This hasp locks off the rotary handle on a cabinet door. A thumb tips it 40°: its nose drives in a lock pin, and its tail comes out for up to three padlocks with 5 to 8 mm shackles. A thin shackle must not let the pin back out.

Measure from the pivot, a 4 mm cross pin: x toward the tail, z toward the operator.

- Pocket: x -16.5 to 46.7, 19.4 mm wide, round ends. Its floor, a possible stop, lies 5.5 mm below the pivot, rises 6° toward the tail and ends at x 19.5.
- Lever's front: an arch through z 4.5 at x -22.5, 11.5 at 17.5 and 14 at 75.5.
- Lock pin: sprung 8 mm head at x -10.5, top level with the pivot, pushed 8.3 mm.

Closed, it is gripped with 110 N and must insulate. Make 20,000 a year.

Tipping has to do two jobs, so it has a cam at the nose and holes in the tail. The cam's 1 mm radius sits 12.5 mm from the pivot and pushes the pin 12.5 × sin 40° + 1 - cos 40° = 8.3 mm. A 3.2 mm fin carries it.

Two 3 mm cheeks, 11 mm apart between centres, hold the shackles. Set this wide, they keep a shackle's bow from dipping into the pocket. The 8.4 mm holes take 8 mm shackles and leave 1.7 mm between them. At 40° the two inner ones clear the lever's front by at most 0.5 mm, so a thin shackle there soon lands on it and keeps the hasp open. That is to be tested.

Feet on the cheeks meet the pocket's floor when shut, and heels meet it at 40°.

I mould it in PA6-GF30, which insulates. Pivot and shackle holes are parallel, so one slide forms them.

The model, in CadQuery:

```python
"""Hasp, drawn shut. x = 0 is the axis that the handle turns on and z = 0 the face behind the handle,
so the pivot, from which the brief measures, is at x -7.5, z 30."""

import math

import cadquery as cq

HASP_SWING = 40
PLATE = 96
END_PLAY = 0.2
CROWN = [(-30, 34.5), (10, 41.5), (68, 44)]
LEVER_TOP = 45
HASP_ENDS, HASP_W, ARROW = (-21.5, 38.8), 18.2, [(-19.5, 0), (-10.5, -4.5), (-10.5, 4.5)]
PIVOT = (-7.5, 30)
PIVOT_D = 4
PIVOT_PLAY = 0.25
FLOOR_DROP = 5.5
FLOOR_SLOPE = 6
HASP_T, FIN_T, CHEEK_FOOT, CHEEK_T, CHEEK_Y, HEEL = 2.7, 3.2, (12, 20), 3, 5.5, (-6.5, -3)
THROAT, BELLY = (-5.6, 0.6), [(-2.6, -3.9), (4, -4.2)]  # the hasp's underside, from the pivot
SHACKLES, SHACKLE_D, SHACKLE_RIM = [(11, 34.3), (19.6, 29), (29.7, 28)], 8.4, 2.2
CAM_X = -20
CAM_R = 1


def below_crown(drop=0):
    """All that lies behind the lever's arched front."""
    start, middle, end = [(x, z - drop) for x, z in CROWN]
    return (
        cq.Workplane("XZ", origin=(0, PLATE / 2, 0))
        .moveTo(*start)
        .threePointArc(middle, end)
        .lineTo(end[0], END_PLAY)
        .lineTo(start[0], END_PLAY)
        .close()
        .extrude(PLATE)
    )


def from_pivot(x, z):
    return (PIVOT[0] + x, PIVOT[1] + z)


def on_floor(along, swing=0):
    """The point of the hasp that lies on the pocket's floor when it has swung so far."""
    a = math.radians(FLOOR_SLOPE - swing)
    return from_pivot(
        along * math.cos(a) + FLOOR_DROP * math.sin(a),
        along * math.sin(a) - FLOOR_DROP * math.cos(a),
    )


def side():
    """The side view, to be extruded across the hasp's width."""
    return cq.Workplane("XZ", origin=(0, HASP_W, 0))


def front():
    """The plan at the lever's top, facing down, so that drafted shapes narrow towards the back."""
    return cq.Workplane(cq.Plane((0, 0, LEVER_TOP), (1, 0, 0), (0, 0, -1)))


cam, heel = (CAM_X, PIVOT[1] + CAM_R), [on_floor(along, HASP_SWING) for along in HEEL]
belly = [from_pivot(*corner) for corner in BELLY]
eye, (_, middle, outer) = SHACKLE_D / 2 + SHACKLE_RIM, SHACKLES
fin = [
    (cam[0] - CAM_R - 0.5, LEVER_TOP),
    (cam[0] - CAM_R, cam[1]),
    from_pivot(*THROAT),
    *belly,
    (PIVOT[0] + 9, LEVER_TOP),
]
cheek = [
    (heel[0][0] - 0.5, LEVER_TOP),
    *heel,
    *belly,
    *[on_floor(along) for along in CHEEK_FOOT],
    (middle[0] - eye / 2, middle[1] - eye),
    (outer[0] + eye, outer[1] - eye - 0.5),
    (outer[0] + eye + 0.5, LEVER_TOP),
]

# A fin with the cam; two cheeks with stop heels and shackle holes, set wide so that no bow dips into the pocket
fin_body = (
    side().polyline(fin).close().extrude(2 * HASP_W)
    .union(side().moveTo(*cam).circle(CAM_R).extrude(2 * HASP_W))
    .intersect(front().rect(PLATE, FIN_T).extrude(PIVOT[1], taper=0.6))
    .intersect(below_crown(1))
)
cheeks = (
    side().polyline(cheek).close().extrude(2 * HASP_W)
    .edges("<Z").fillet(eye)
    .intersect(
        front()
        .pushPoints([(0, -CHEEK_Y), (0, CHEEK_Y)])
        .rect(PLATE, CHEEK_T)
        .extrude(PIVOT[1], taper=0.6)
    )
    .intersect(below_crown(1))
)

outline = (
    front()
    .center(sum(HASP_ENDS) / 2, 0)
    .slot2D(HASP_ENDS[1] - HASP_ENDS[0], HASP_W)
    .extrude(PIVOT[1], taper=1)
)
pointer = cq.Workplane("XY").polyline(ARROW).close().extrude(LEVER_TOP).cut(below_crown(0.4))

hasp = (
    below_crown()
    .cut(below_crown(HASP_T))
    .union(fin_body)
    .union(cheeks)
    .intersect(outline)
    .cut(side().moveTo(*PIVOT).circle((PIVOT_D + PIVOT_PLAY) / 2).extrude(2 * HASP_W))
    .cut(side().pushPoints(SHACKLES).circle(SHACKLE_D / 2).extrude(2 * HASP_W))
    .cut(pointer)
)

result = hasp
```
